This piece seats a cylindrical electronics pod on a frame plate. Take the pod's axis as datum.

The pod is hard-anodised aluminium, 160 mm in diameter, lying level. A stainless plate stands square to its axis and offers two holes for M6 screws, 55 mm to each side and 83 mm below the axis. A stainless strap 25 mm wide goes over the top of the pod. Its feet have M6 holes 91 mm to each side, and before tightening their undersides lie 16.5 mm below the axis.

Two such seats share a 9 kg pod; a hard set-down triples the load. Everything is wet with seawater and the anodising must survive. The pod is lifted out upward for service. Twenty a year.

A steel seat would rub through the anodising under the pod's weight, and the aluminium would corrode there, so the seat is acetal: it is soft against the coating and doesn't swell much. At twenty a year it is milled from plate.

The bore is 80 mm in radius and reaches up to 18 mm below the axis, so it cradles 154° of the pod and still lets it lift straight out. That height also leaves 1.5 mm under the strap's feet, so the screws pull the strap tight before it bottoms.

The block is 25 mm thick, as wide as the strap, with 17 mm under the pod. The plate's two M6 threads run right through it. The strap's threads are 17 mm deep, nearly three diameters, because acetal threads are weak. The pod's load on a seat is only 4.5 × 9.81 × 3 = 132 N, and it goes through the bore to the plate's screws. The strap's threads carry the tightening instead: 1 N m on an M6 screw pulls about 1 / (0.2 × 0.006) = 830 N, which over 12 mm of thread is 830 / (π × 6 × 12) = 3.7 MPa of shear, against some 50 MPa for acetal. So the strap's screws are tightened to 1 N m, not to the torque for a steel thread. The lower corners are cut off by 33 mm.

CAD program (CadQuery, mm):

```python
"""Pod saddle. The pod's axis is the z axis here, and y is up."""

import math
import cadquery as cq

SIDES = (-1, 1)  # the two sides of the pod's axis
PITCH = {6: 1}
STRAP_DROP = 18
STRAP_EAR = 19
STRAP_BOLT = 11
BAND_W = 25
POD_BODY_R = 80
POD_BASE, POD_SADDLE_CUT, POD_BOLT_Y, POD_BOLT_DROP = 17, 33, 55, 83


def tapped(d, depth):
    """A blind thread; its tap drill runs two pitches deeper."""
    core, floor = round(d - PITCH[d], 1) / 2, depth + 2 * PITCH[d]
    tip = floor + core / math.tan(math.radians(59))
    return (
        cq.Workplane("XY")
        .polyline([(0, 0), (d / 2, 0), (d / 2, -depth), (core, -depth), (core, -floor), (0, -tip)])
        .close()
        .revolve(360, (0, 0), (0, 1))
    )


def saddle_blank(r, base, width, half, cut):
    top, foot = -STRAP_DROP, -r - base
    heel = [(half - cut, foot), (half, foot + cut)]
    return (
        cq.Workplane("XY")
        .polyline([*heel, (half, top), (-half, top), *[(-u, v) for u, v in heel[::-1]]])
        .close()
        .extrude(width / 2, both=True)
        .cut(cq.Workplane("XY").circle(r).extrude(width / 2, both=True))
    )


piece = (
    saddle_blank(POD_BODY_R, POD_BASE, BAND_W, POD_BODY_R + STRAP_EAR, POD_SADDLE_CUT)
    .faces(">Z")
    .workplane(origin=(0, 0, 0))
    .pushPoints([(s * POD_BOLT_Y, -POD_BOLT_DROP) for s in SIDES])
    .hole(6)
)
for s in SIDES:
    piece = piece.cut(tapped(6, 17).translate((s * (POD_BODY_R + STRAP_BOLT), -STRAP_DROP, 0)))

result = piece
```
